- An open-bottomed housing under a delivery drone. It shelters the hanging parcel and guides it in as a line winds it up.
- Datum: the centre of the housing's roof, upper face; z points up.
- It hangs from four posts, 9.5 mm thick with M4 threads, at x = ±70, y = ±95. A frame is glued under the roof to spread their load.
- The docking gear comes down through the roof: 56 mm round at the centre, with a solenoid and leads out to y = −50.
- The docked parcel is 168 × 218 mm at its top, z = −61, and widens to 192 × 246 mm at z = −207. Linings 2 mm thick go on the walls.
- A parcel that arrives askew may push up on the rim with 60 N.
- The ground is at z = −298.
- Dry weather, light weight; 40 a year, with little money for tools.

A large thin shell at 40 a year suits vacuum forming: one simple tool and ABS sheet. I form it in a hollow tool. The walls lean out by about 3 degrees, which releases the shell and follows the parcel's own taper. The shell has about 2.6 times the area of its mouth, so 4 mm sheet ends up 1.5 mm thick on average: more at the lip, and least at the roof's edges and corners.

The shell is 158 mm deep, and drawn with an even 1.6 mm wall. It grows from 202 × 244 mm at the roof to 216 × 260 mm at the throat. There the docked parcel measures about 182 × 235 mm, so with the linings it has some 13 and 9 mm a side. The parcel's wide base stays below the mouth, which saves depth and weight.

Below the throat a short lip flares to 257 × 304 mm. It leads in a swinging parcel and stiffens the free edge. The roof's edges have a 6 mm radius and the throat 2 mm.

After forming, the roof gets four 4.5 mm holes and a slot of 96 × 60 mm. The slot is shifted 16 mm toward the solenoid, and clears the docking gear by 2 mm at the sides.

The model, in CadQuery:

```python
"""Bay. Here the roof's upper face lies at z = -32, not at z = 0."""

import math
import cadquery as cq

m4_clear = 4.5
bay_rows = ((-32, 202, 244, 9), (-181, 216, 260, 6), (-190, 257, 304, 9))
bay_wall = 1.6
bay_edge_r = 6
throat_r, lip_h, lip_draft = 2, 2.5, 15
bay_slot, bay_slot_y = (96, 60), -16  # opening for the dock, its keeper and its solenoid
bay_posts = [(x, y) for x in (-70, 70) for y in (-95, 95)]


def tan(angle):
    return math.tan(math.radians(angle))


def panel(width, length, corner, z=0):
    sketch = cq.Sketch().rect(width, length).vertices().fillet(corner)
    return sketch.moved(cq.Location((0, 0, z)))


def bay_form(inset):
    """The tapered box with its flared mouth, so far under the bay's outside."""
    (roof_z, *roof), (throat_z, *throat), (mouth_z, *mouth) = bay_rows
    ring = lambda size, z, inset=inset: panel(size[0] - 2 * inset, size[1] - 2 * inset, size[2] - inset, z - inset)
    lip = lambda rise: ring([size - rise * tan(lip_draft) * share for size, share in zip(mouth, (2, 2, 1))], mouth_z + rise, 0.8 * inset)
    return (
        cq.Workplane("XY")
        .placeSketch(ring(roof, roof_z), ring(throat, throat_z + bay_wall), lip(lip_h), lip(-20))
        .loft(ruled=True)
        .faces(">Z")
        .edges()
        .fillet(bay_edge_r - inset)
        .edges()
        .filter(lambda e: throat_z - 0.1 < e.Center().z < throat_z + bay_wall + 0.1)
        .fillet(throat_r + inset)
    )


below_mouth = cq.Workplane("XY", origin=(0, 0, bay_rows[-1][0])).rect(400, 400).extrude(-40)

bay = (
    bay_form(0)
    .cut(bay_form(bay_wall))
    .cut(below_mouth)
    .copyWorkplane(cq.Workplane("XY", origin=(0, 0, bay_rows[0][0])))
    .pushPoints(bay_posts)
    .circle(m4_clear / 2)
    .pushPoints([(0, bay_slot_y)])
    .slot2D(*bay_slot, 90)
    .cutBlind(-2 * bay_wall)
)

result = bay
```
